A drive door, 25.5 wide and 28 from the next, opens by this part: a finger pulls its lower edge out, it frees a pawl, then pulls the door open. Datum: its 2 mm hinge pin, x from the door's middle.

- Door: front seat 2.9 ahead; 21.9 between cheeks; finger scoop 32 to 53 below, deepest from 33 to 38. Stops for 22 degrees lie 6.2 below, up to 8.9 behind, outside x ±6.4.
- Pawl: 8 wide, on the same pin. Press down its 2.5 mm pegs, 5.5 behind, 4.35 below, 11.4 over their tips. Its spring, 2.8 across, bears on your back face 4.7 below.
- Return spring: 13 N upward at x -9, 6 behind, top 3.1 below.
- Lock: 16.8 below. Head 7.6, seated 2.8 ahead; shank 6, emerging 2.5 behind; its lug, 0.7 high, 1.6 wide and 3 long behind the seat, turns 90 degrees, from down to +x. Door window 12.6 wide, 9.8 to 28.3 below.

Pull: 12 N, at most 25. Live drives are near, so self-extinguishing. 15,000 a year.

One moulding in PC-ABS V0 carries all these jobs, and 15,000 a year pays for the mould with its slide for the pin hole.

The front is a plate 25.5 x 40 x 2.5 mm whose lower edge covers the top 6 mm of the scoop and leaves 15 mm open for the finger. Eight shallow grooves give grip and stop short of the lock.

Two arms reach back, one on each side of the pawl, from x ±4.2 to ±10.75. They overlap the pawl's pegs by 1.5 mm, take the return spring under one arm, and end 9.1 mm behind the pin, where they land on the door's stops at 22 degrees.

A 12 N pull puts about 29 N on each arm's tip. The arm is 2.8 mm thick beyond its webs, which gives about 23 MPa there. At 25 N it is about 48 MPa, close to yield, so the corner on top, where the arm leaves its webs, has a 1.2 mm fillet and the arms are solid.

A pull presses that corner, but opens the one underneath, where the arms meet the plate. At 25 N the plate bends there with 25 x 34.6 = 865 Nmm, about 35 MPa before the notch is counted. A sharp corner would at least double that, past yield, so this corner has a 1 mm radius. On a 2.5 mm plate its notch factor is about 1.2, which makes about 42 MPa.

A 10.6 mm boss holds the lock's bore, with a quarter-circle pocket for its lug. It passes through the door's window as the latch swings. A small spigot centres the pawl's spring.

The part in CadQuery (millimetres):

```python
"""Latch. The hinge pin lies at y 4, z 157.3; y runs to the back, z up."""

import cadquery as cq

SIDES = (-1, 1)
DRAFT = 0.6
DOOR_W = 25.5
DOOR_WALL = 1.8
LATCH_Y, LATCH_Z, LATCH_PIVOT, LATCH_PIN = (-1.5, 1), (119.5, 159.5), (4, 157.3), 2
NOSE_W = 8
ARM_Z = (154.1, 156.9)
ARM_END = 13.1
ARM_WALL = 2.5
ARM_R = 1.2
ROOT_R = 1
KNUCKLE = 2.3
PAWL_COIL_Z = 152.6
PAWL_COIL_D = 2.8
PAWL_COIL_WIRE = 0.3
LOCK_Z = 140.5
LOCK_HEAD = 7.6
LOCK_SHANK = 6
LOCK_SEAT = 1.2
LOCK_BOSS = 6.5
LOCK_LUG = 3
Y = cq.Vector(0, 1, 0)


def front(y, z):
    """A workplane in x and z that faces the front."""
    return cq.Workplane("XZ", origin=(0, y, z))


def pad(y, u, v, height, taper=0):
    """A rectangle from u[0], v[0] to u[1], v[1] in x and z, extruded to the back."""
    return (
        cq.Workplane("ZX", origin=(sum(u) / 2, y, sum(v) / 2))
        .rect(abs(v[1] - v[0]), abs(u[1] - u[0]))
        .extrude(height, taper=taper)
    )


def about(middle, size):
    return middle - size / 2, middle + size / 2


def spigot(y):
    """Holds one end of the pawl's spring."""
    r = PAWL_COIL_D / 2 - PAWL_COIL_WIRE - 0.1
    return cq.Workplane(obj=cq.Solid.makeCone(r, r - 0.2, 1.6, cq.Vector(0, y - 0.2, PAWL_COIL_Z), Y))


(y0, y1), (py, pz), half = LATCH_Y, LATCH_PIVOT, DOOR_W / 2 - DOOR_WALL - 0.2
gap, tall, middle = NOSE_W / 2 + 0.2, LATCH_Z[1] - LATCH_Z[0], sum(LATCH_Z) / 2

latch = (
    front(y1, middle)
    .rect(DOOR_W, tall)
    .extrude(y1 - y0)
    .edges("|Y")
    .fillet(1.2)
    .faces("<Y")
    .edges()
    .chamfer(1)
)

# grip grooves, which stop short of the lock
grooves = (
    front(y0, middle)
    .rarray(2.8, 1, 8, 1)
    .rect(1, tall - 5)
    .extrude(-0.4)
    .cut(front(y0, LOCK_Z).circle(8.5).extrude(-0.4))
)
latch = latch.cut(grooves)

for s in SIDES:  # an arm on each side of the pawl presses its pegs down, then lands on a stop and pulls the door open
    latch = latch.union(pad(y1, (s * gap, s * half), ARM_Z, ARM_END - y1, DRAFT))
    for x in (gap, half - ARM_WALL):
        latch = latch.union(
            pad(y1, (s * x, s * (x + ARM_WALL)), (ARM_Z[0], LATCH_Z[1]), py + KNUCKLE - y1, DRAFT)
        )

# the corners between the arms and their knuckles
(ya, yb), (za, zb) = about(py + KNUCKLE, 0.1), about(ARM_Z[1], 0.4)
latch = latch.edges(cq.selectors.BoxSelector((-half, ya, za), (half, yb, zb))).fillet(ARM_R)

# the corners under the arms at the plate, which a pull opens
(ya, yb), (za, zb) = about(y1, 0.1), about(ARM_Z[0], 0.1)
latch = latch.edges(cq.selectors.BoxSelector((-half, ya, za), (half, yb, zb))).fillet(ROOT_R)

latch = latch.union(spigot(y1))
latch = latch.union(
    cq.Workplane("ZX", origin=(0, y1, LOCK_Z)).circle(5.3).extrude(LOCK_BOSS - y1, taper=DRAFT)
)

# the lock's head, with a quarter turn behind its seat for the lug
ledge = (
    front(LOCK_SEAT, LOCK_Z)
    .polyline([(-0.8, -6), (-0.8, 0.8), (6, 0.8), (6, 6), (-6, 6), (-6, -6)])
    .close()
    .extrude(-LOCK_LUG - 1)
)
bore = (
    front(LOCK_SEAT + LOCK_LUG + 0.2, LOCK_Z)
    .circle(LOCK_HEAD / 2 + 0.15)
    .extrude(LOCK_LUG + 0.2 + 3)
    .cut(ledge)
)
latch = latch.cut(bore)

shank = cq.Solid.makeCone(
    LOCK_SHANK / 2 + 0.14,
    LOCK_SHANK / 2 + 0.08,
    LOCK_BOSS - LOCK_SEAT,
    cq.Vector(0, LOCK_SEAT, LOCK_Z),
    Y,
)
latch = latch.cut(cq.Workplane(obj=shank))

pin = cq.Workplane("YZ", origin=(0, py, pz)).circle((LATCH_PIN + 0.2) / 2).extrude(DOOR_W, both=True)
result = latch.cut(pin)
```
